The squeegee of a scrubber dryer needs its rear wiper, the one that holds the water back for the suction. It lies against the rear face of a rigid bar, which bulges rearward with a radius of 400 mm and is 460 mm wide measured straight across. The heights that follow are from the point where the wiper just touches the floor. The bar's underside is at 14 mm. Four M4 thumb screws enter the bar at 23 mm, at 13 and 31 degrees either side of the middle. A clamping strap covers 15 to 31 mm. In work the bar sinks 3 mm further, and springs press the squeegee down with 24 N. Floors carry detergent, grit and some oil. Cleaners change this piece themselves. 500 a year, plus spares.

A 400 mm radius is gentle enough for a flat strip to follow, so I cut the blade from 2 mm NBR sheet and let the strap bend it. NBR stands the oil, and there is no mould to pay for.

Round the curve, 460 mm across becomes a strip 491 mm long. It is 31 mm high, to the top of the strap. Its lower edge is unbroken, because any notch here would let water through.

When the bar sinks 3 mm, the free 14 mm must lean over: arccos(11 / 14) = 38 degrees. The blade then wipes on one corner of its edge.

The four holes are 5 mm for the M4 screws, which gives some play when the strip is bent into place. They are symmetrical about the middle, so a worn blade can be turned front to back to use its second corner.

The model, in FreeCAD:

```python
"""Rear blade."""

import math

import FreeCAD as App
import Part
from FreeCAD import Vector

SIDES = (1, -1)  # right, left
SQUEEGEE_REAR = (68, 400, 1, (13, 31))
SQUEEGEE_Y = 230
BLADE = 2
BLADE_H = 31
STRAP_Z = 23


def face_centre(face):
    return Vector(face[0] - face[1], 0, 0)


def face_angle(face):
    """From the middle to a tip."""
    return math.degrees(math.asin(SQUEEGEE_Y / face[1]))


def radial(angle):
    a = math.radians(angle)
    return Vector(math.cos(a), math.sin(a), 0)


face = SQUEEGEE_REAR
thickness = BLADE

centre, half = face_centre(face), face_angle(face)
inner, outer = face[1], face[1] + thickness

outer_right, outer_middle, outer_left = [centre + radial(a) * outer for a in (-half, 0, half)]
inner_right, inner_middle, inner_left = [centre + radial(a) * inner for a in (-half, 0, half)]
profile = Part.Wire([
    Part.Arc(outer_right, outer_middle, outer_left).toShape(),
    Part.LineSegment(outer_left, inner_left).toShape(),
    Part.Arc(inner_left, inner_middle, inner_right).toShape(),
    Part.LineSegment(inner_right, outer_right).toShape(),
])
band = Part.Face(profile).extrude(Vector(0, 0, BLADE_H))

for side in SIDES:
    for angle in face[3]:
        way = radial(side * angle)
        start = centre + way * (inner - 1) + Vector(0, 0, STRAP_Z)
        band = band.cut(Part.makeCylinder(5 / 2, 8, start, way))

result = band
Part.show(result)
```
